Each end of a patrol vehicle needs a cover below its display band, 80 a year, that keeps out rain and spray from −20 to 40 °C and lets a 77 GHz radar look through. From the floor under the vehicle's middle, x toward the end, the aluminium band's lower edge is at z = 560 mm, bows out to x = 1,243 and meets the wheel arch at x = 1,116, 419 mm from the centreline; lamp housings 97.7 mm across stand at y = ±259, z = 495 with their faces at x = 1,306, are glued into the cover and hold its top to the frame by M6 screws in 10 mm holes; the radar reaches x = 1,186 between z = 268 and 353. A steel bar offers M6 threads at x = 1,201, y = ±254, z = 239, square to a face that leans out 15° upward, and a turned tyre comes within 455 mm of the centreline.

Metal would blind the radar, so the cover is plastic. ASA stands sunlight, and 3 mm sheet can be vacuum formed on one simple tool, which suits 80 a year. But a formed wall of 3 mm would be wrong for the radar: at 77 GHz it is about two and a half half-waves in ASA, and throws back about a fifth of the beam. Before the radar the formed wall is therefore 2.3 mm, two half-waves; it is drawn so all over, with its inside against the steel bar. Forming stretches the sheet by about a third in area, so 3 mm sheet comes out near that; the first covers must be gauged there, and the sheet's thickness changed if they are more than 0.1 mm out.

The face leans out 15°, with a ledge at lamp height that reaches x = 1,317. Pulled upward, that ledge would lock on the tool. Formed nose up, it is a ridge with open slopes on both sides. The creases are eased, so the sheet isn't thinned over sharp edges.

The flanks run back to x = 1,116, at most about 419 mm from the centreline, and clear the tyre by about 36 mm. Two 98 mm holes fit the lamp housings. The top of the flanks is drawn out to the band's line. Drawn in with the slope above the ledge, they would end 391 mm from the centreline at the wheel arch, 28 mm inside the band's face, and leave a gap some 70 mm long round each corner.

The top edge stops 2 mm below the band for a bead of sealant. Over 40 K the ends of that edge slide about 1.3 mm along the aluminium, which would tear a bead of 0.5 mm. One of 2 mm is stretched to √(2² + 1.3²) = 2.4 mm, or by a fifth, so the sealant is an elastic one rated for 25 % movement. On a slope that suits a 0.5 mm gap, an edge cut that much lower would stand about 1 mm in front of the band, so the top of the slope is drawn back 5 mm. The edge then lies under the band all the way round, with its outside at most 2 mm in front of the band's face.

The lower screws are 508 mm apart. Over 40 K the plastic moves about 0.9 mm at each, against the steel bar; 10 mm holes allow 2 mm.

CAD program (FreeCAD, mm):

```python
"""Chin."""

import FreeCAD as App
import Part
from FreeCAD import Vector
from math import atan2, cos, hypot, pi, radians, sin, sqrt, tan

SKIN = 3  # wall of the shells and panels
CHIN_WALL = 2.3  # what forming leaves of 3 mm sheet: two half-waves of the radar in ASA
BAND_Z = 560
BAND_ARCH = ((585, 600), (660, 650), (870, 650), (960, 608), (1116, BAND_Z))  # x, z
LEDGE_Z, LIP_Z, CHIN_Z, CHIN_X, CHIN_LEAN = 527, 492, 208, 1196, 15
CHIN_SCREW_Y = 254
CHIN_SCREW_Z = 239
LAMP_Y = 259
LAMP_Z = 495
POD_HOLE = 98
FLOAT = {6: 10, 10: 15}  # holes under wide washers, which take up the error of weldments and formings, and the growth of plastics
X = Vector(1, 0, 0)
Y = Vector(0, 1, 0)
BOTH = (1, -1)


def bore(points, way, d, depth):
    return [Part.makeCylinder(d / 2, depth, p, way) for p in points]


CHIN_BEAD = 2  # gap under the band, for a bead of sealant that takes the plastic's growth


def chin_x(z):
    return CHIN_X + (z - CHIN_Z) * tan(radians(CHIN_LEAN))


CHIN_LEVELS = (  # z, point of the flank, its flare, x of the corner, x of the crown, corner radius
    (CHIN_Z - 15, (1050, 380), 22, chin_x(CHIN_Z - 15), 0, 22),
    (LIP_Z - 24, (1050, 428), 29, chin_x(LIP_Z - 24), 0, 32),
    (LIP_Z, (1050, 436), 31, 1278, 1316, 55),
    (LEDGE_Z, (1050, 444), 32, 1280, 1318, 80),
    (BAND_Z, (1050, 460), 30, 1144, 1242, 110))  # follows the band, so that the trimmed edge lies under it
CHIN_EDGE = ((BAND_ARCH[-1][0], BAND_Z - CHIN_BEAD), (BAND_ARCH[-1][0], 390), (1172, CHIN_Z))  # x, z of the wheel arch
CHIN_SCREWS = [Vector(chin_x(CHIN_SCREW_Z), s * CHIN_SCREW_Y, CHIN_SCREW_Z) for s in BOTH]
CHIN_SCREW_WAY = Vector(cos(radians(CHIN_LEAN)), 0, -sin(radians(CHIN_LEAN)))
CORNER_MARKS = 8


def plan_marks(z, flank, flare, corner_x, crown_x, radius, back):
    """Points of a level section, from the back of its right flank round to the left one's, with their directions.

    The section has two flanks through the point flank, a bowed front and rounded corners.
    """
    flare = radians(flare)
    back_y, corner_y = (flank[1] - (x - flank[0]) * tan(flare) for x in (back, corner_x))
    along = Vector(cos(flare), sin(flare), 0)

    # centre of the right corner's rounding, on the flank's line moved inwards by the radius
    start = Vector(corner_x - radius * sin(flare), -corner_y + radius * cos(flare), z)
    if crown_x > corner_x:
        rise = crown_x - corner_x
        bow = (corner_y ** 2 + rise ** 2) / (2 * rise)
        bow_x = crown_x - bow
        ex, ey = start.x - bow_x, start.y
        b = ex * along.x + ey * along.y
        centre = start + along * (-b + sqrt(b ** 2 - hypot(ex, ey) ** 2 + (bow - radius) ** 2))
        last = atan2(centre.y, centre.x - bow_x)
    else:
        centre = start + along * ((corner_x - radius - start.x) / along.x)
        last = 0
    first = flare - pi / 2

    right = [(Vector(back, -back_y, z), along)]
    for k in range(CORNER_MARKS + 1):
        a = first + (last - first) * k / CORNER_MARKS
        right.append((centre + Vector(cos(a), sin(a), 0) * radius, Vector(-sin(a), cos(a), 0)))
    left = [(Vector(p.x, -p.y, z), Vector(-way.x, way.y, 0)) for p, way in reversed(right)]
    return right + [(Vector(max(corner_x, crown_x), 0, z), Y)] + left


def spline(points, **options):
    curve = Part.BSplineCurve()
    curve.interpolate(Points=points, **options)
    return curve.toShape()


def plan_through(p):
    n = CORNER_MARKS
    corners = [spline(run, Parameters=[float(k) for k in range(n + 1)]) for run in (p[1:n + 2], p[n + 3:-1])]
    return Part.Wire([Part.makeLine(p[0], p[1]), corners[0], spline(p[n + 1:n + 4]), corners[1],
                      Part.makeLine(p[-2], p[-1]), Part.makeLine(p[-1], p[0])])


def chin_body(inset=0):
    """Lofted through its levels, with its three creases eased over 7 mm a side."""
    tracks = []
    for marks in zip(*(plan_marks(*level, 1015) for level in CHIN_LEVELS)):
        line = [marks[0]]
        for (before, _), (here, way), (after, _) in zip(marks, marks[1:], marks[2:]):
            down, up = (here + (other - here).normalize() * 7 for other in (before, after))
            line += [(down, way), ((down + up + here * 2) * 0.25, way), (up, way)]
        line.append(marks[-1])
        track = []
        for k, (here, way) in enumerate(line):
            runs = [line[j + 1][0] - line[j][0] for j in (max(k - 1, 0), min(k, len(line) - 2))]
            a, b = (way.cross(run).normalize() for run in runs)
            moved = here - (a + b) * (inset / (1 + a.dot(b)))
            if k in (0, len(line) - 1):
                moved = moved + runs[0] * ((here.z - moved.z) / runs[0].z)
            track.append(moved)
        tracks.append(track)
    return Part.makeLoft([plan_through(list(row)) for row in zip(*tracks)], True, True)


chin = chin_body(SKIN - CHIN_WALL)  # thinned from outside, so the inside still lies on the steel bar
chin = chin.cut(chin_body(SKIN))

side = [Vector(x, -700, z) for x, z in (*CHIN_EDGE, (1400, CHIN_Z), (1400, BAND_Z - CHIN_BEAD))]
chin = chin.common(Part.Face(Part.makePolygon(side + side[:1])).extrude(Vector(0, 1400, 0)))

holes = bore([Vector(1200, s * LAMP_Y, LAMP_Z) for s in BOTH], X, POD_HOLE, 200)
holes += bore([p + CHIN_SCREW_WAY for p in CHIN_SCREWS], CHIN_SCREW_WAY * -1, FLOAT[6], SKIN + 2)
for hole in holes:
    chin = chin.cut(hole)

result = chin
Part.show(result)
```
